The nose of an ice resurfacer swings up on two hinges, and at each of them two of these parts hold the pin on either side of a 20 mm thick arm, 22 mm apart. They stand on a 60 mm square steel tube with edges rounded by 10 mm that runs across the machine, its top 68 mm below the hinge axis and its middle 56 mm behind it, and they pass through a roof opening that starts 70 mm behind the axis; the 15.8 mm pin has 47 mm between head and clip. The lifting cylinders pull each part forward with up to 1.6 kN while the nose adds 0.2 kN downward, outdoors and wet, and 160 are needed a year.

The pin's 47 mm, less the 22 mm gap, leaves 12.5 mm for each plate, so they are 12 mm thick. S235 suits the load and welds to the tube; laser cutting gives the outline and the 16 mm bore in one step.

The hinge axis lies ahead of the tube, so the plate leans forward from its foot. The foot is 34 mm wide and sits mostly on the front half of the tube's top, inside the roof opening. Its front 8 mm reach over the tube's rounded edge and stand up to 4 mm clear of it, so the weld has to fill that gap.

The forward pull bends it most: 1.6 kN x 68 mm = 109 N m, and the weight adds 9. On 12 x 34²/6 = 2.3 cm³ that is about 51 MPa. The 26 mm that lie flat would alone see about 88 MPa, still well under the 235 at which S235 yields. The round end has a 20 mm radius, which leaves 12 mm of steel around the bore. The plate is flat and symmetrical through its thickness, so the same piece serves both sides of both hinges.

CAD program (build123d, mm):

```python
"""Hood hinge lug, seen from the side: x runs forward from the rear axle and y up from the ice, so the hinge axis lies at (2236, 1950)."""

import math
from build123d import *

HOOD_X = 2236


def outline(edge, r=0):
    """The face inside an outline, with its corners rounded by r."""
    with BuildSketch() as sketch:
        with BuildLine():
            last, through = edge[0], []
            for item in [*edge[1:], edge[0]]:
                if isinstance(item, list):
                    through = item
                    continue
                if len(through) > 1:
                    Spline(last, *through, item)
                elif through:
                    ThreePointArc(last, through[0], item)
                else:
                    Line(last, item)
                last, through = item, []
        make_face()
        if r:
            fillet(sketch.vertices(), r)
    face = sketch.face()
    return face if face.normal_at().Z > 0 else -face


def plate(edge, t, holes=(), windows=(), r=0, window_r=0):
    """A flat piece, with holes (x, y, d) and windows."""
    with BuildPart() as part:
        extrude(outline(edge, r), t)
        for window in windows:
            extrude(outline(window, window_r), t, mode=Mode.SUBTRACT)
        for x, y, d in holes:
            with Locations((x, y, t)):
                Hole(d / 2)
    return part.part


def tangent(point, centre, r, side):
    """Where a line from point touches a circle."""
    away = Vector(*point) - Vector(*centre)
    return tuple(Vector(*centre) + away.normalized().rotate(Axis.Z, side * math.degrees(math.acos(r / away.length))) * r)[:2]


def lug(eye, r, bore, foot, t):
    """A plate from its foot, given anticlockwise, out to a round eye."""
    a, b = tangent(foot[-1], eye, r, 1), tangent(foot[0], eye, r, -1)
    tip = Vector(*eye) + (Vector(*b) - Vector(*a)).rotate(Axis.Z, -90).normalized() * r
    return plate([*foot, a, [tuple(tip)[:2]], b], t, [(*eye, bore)])


PIN_D = 16
BOX = 60  # the square tube that it stands on
BROW_X = 2180
BROW_Z = 1852
HOOD_HINGE = (HOOD_X, 1950)
HINGE_LUG_T = 12

z = BROW_Z + BOX / 2

result = lug(HOOD_HINGE, 20, PIN_D, [(BROW_X - 6, z), (BROW_X + 28, z)], HINGE_LUG_T)
```
